The cable junction box on a fire monitor needs a lid that an electrician can take off and refit many times in the open.

The box is aluminium, 110 × 72 mm with 10 mm corners. Its room is 98 × 60 mm with 20 mm corners. With the box's centre as datum, M4 threads, 10 deep, stand at (±47, ±28). A flat rubber gasket of the rim's shape, 2 mm thick, lies between and should be squeezed by 0.3 mm. The screws are M4 × 16 with socket heads.

Rain and water jets hit it from all sides, IP65, and boots and tools may knock it. There is free room above. 300 a year.

An even squeeze on the gasket needs a stiff, flat lid. At this number I mill it from 6061-T6 plate, from both sides, rather than pay for a casting pattern.

It follows the box's outline and is 10 mm thick at the rim. A 6 mm recess, the shape of the box's room, gives the wires more height and leaves a flat land that matches the gasket. The roof is 4 mm thick round the edge. In the middle a raised crown of 82 × 60 mm makes it 8 mm, against knocks. The upper edges are rounded to 3 mm.

The screw heads are sunk 4.5 mm in 8 mm pockets. This leaves 5.5 mm under each head, so with the squeezed gasket an M4 × 16 reaches 16 - 5.5 - 1.7 = 8.8 mm into the 10 mm thread. The holes lie outside the room's round corners, so water that creeps down a screw is still outside the seal.

CAD program (CadQuery, mm):

```python
"""Box lid."""

import cadquery as cq

CLEAR = {3: 3.4, 4: 4.5, 5: 5.5, 6: 6.6}
BOX_L = 110
BOX_W = 72
BOX_WALL = 6
BOX_CORNER = 10
BOX_ROOM_CORNER = 20
BOX_SCREWS = (94, 56)
LID_H = 10
LID_RECESS = 6
LID_CROWN, LID_CROWN_H = (82, 60, 12), 4


def rounded_block(length, width, corner, height):
    return (
        cq.Workplane("XY")
        .box(length, width, height, centered=(True, True, False))
        .edges("|Z")
        .fillet(corner)
    )


BOX_ROOM = (BOX_L - 2 * BOX_WALL, BOX_W - 2 * BOX_WALL, BOX_ROOM_CORNER)
LID_SEAT = (8, 4.5)
LID_EDGE = 3

plate = rounded_block(BOX_L, BOX_W, BOX_CORNER, LID_H).faces(">Z").edges().fillet(LID_EDGE)
crown = rounded_block(*LID_CROWN, LID_CROWN_H).faces(">Z").edges().fillet(LID_EDGE)
room = rounded_block(*BOX_ROOM, LID_RECESS)

lid = (
    plate.union(crown.translate((0, 0, LID_H)))
    .cut(room)
    .copyWorkplane(cq.Workplane("XY", origin=(0, 0, LID_H)))
    .rarray(*BOX_SCREWS, 2, 2)
    .cboreHole(CLEAR[4], *LID_SEAT, depth=LID_H)
)

result = lid
```
